A proximity switch must stay put in its bore through 10,000 knocks an hour, and its thin barrel must not be dented. Design the piece that locks it.

The barrel is 3 mm in diameter and lies level; its axis is the datum. Beside it, a vertical well 6 mm in diameter opens into the barrel's bore. The well's axis is 3.2 mm from the barrel's, and its floor is 0.2 mm below the datum. An M2 thread goes down from the floor. The slotted screw, 6 mm long with a head 3.8 mm across and 1.4 mm high, is tightened to 0.06 N m. A socket passes above, so the screw's head must stay below 4.8 mm. The switch has to come out for service. Quantity: 1,000 a year, one per station.

A set screw would press on one point of the barrel. I use a ring, drawn down by the M2 screw, with a saddle of the barrel's own 1.5 mm radius cut into its lower edge. It lies on about a quarter of the barrel's round.

The screw gives roughly 0.06 / (0.2 x 0.002) = 150 N. Seen from above, the saddle covers some 4.2 mm² of the barrel, so that is 36 MPa, which is gentle. The ring's foot stays 0.2 mm above the well's floor, so the force goes into the barrel and not the frame.

It is 5.9 mm across, for an easy fit in the well, and 2.8 mm high, which puts the top of the screw's head at 4.2 mm. Between saddle and screw hole 0.6 mm of metal remains. Brass is softer than the switch's steel barrel, so the ring marks first. It is turned from bar, and a ball mill cuts the saddle.

The part in build123d (millimetres):

```python
"""Locking ring. Its saddle lies on a quarter of the switch's barrel; the screw is tightened to 0.06 N m.

The origin is on the well's axis, level with the barrel's axis, which runs along Y at X = 3.2.
"""

from build123d import *

M16 = 1.6
M2 = 2
CLEAR = {M16: 1.8, M2: 2.2}
LEAD_IN = 0.2
SWITCH_X = 24.8
SWITCH_D = 3
LOCK_AT = (21.6, 13.1)
RING_D, RING_HEIGHT = 5.9, 2.8
SADDLE_X = SWITCH_X - LOCK_AT[0]
UP = (Align.CENTER, Align.CENTER, Align.MIN)

with BuildPart() as ring:
    Cylinder(RING_D / 2, RING_HEIGHT, align=UP)
    chamfer(ring.edges().group_by(Axis.Z)[0], LEAD_IN)
    Hole(CLEAR[M2] / 2)
    with Locations(Plane.XZ * Pos(SADDLE_X, 0)):
        Cylinder(SWITCH_D / 2, RING_D, mode=Mode.SUBTRACT)

result = ring.part
```
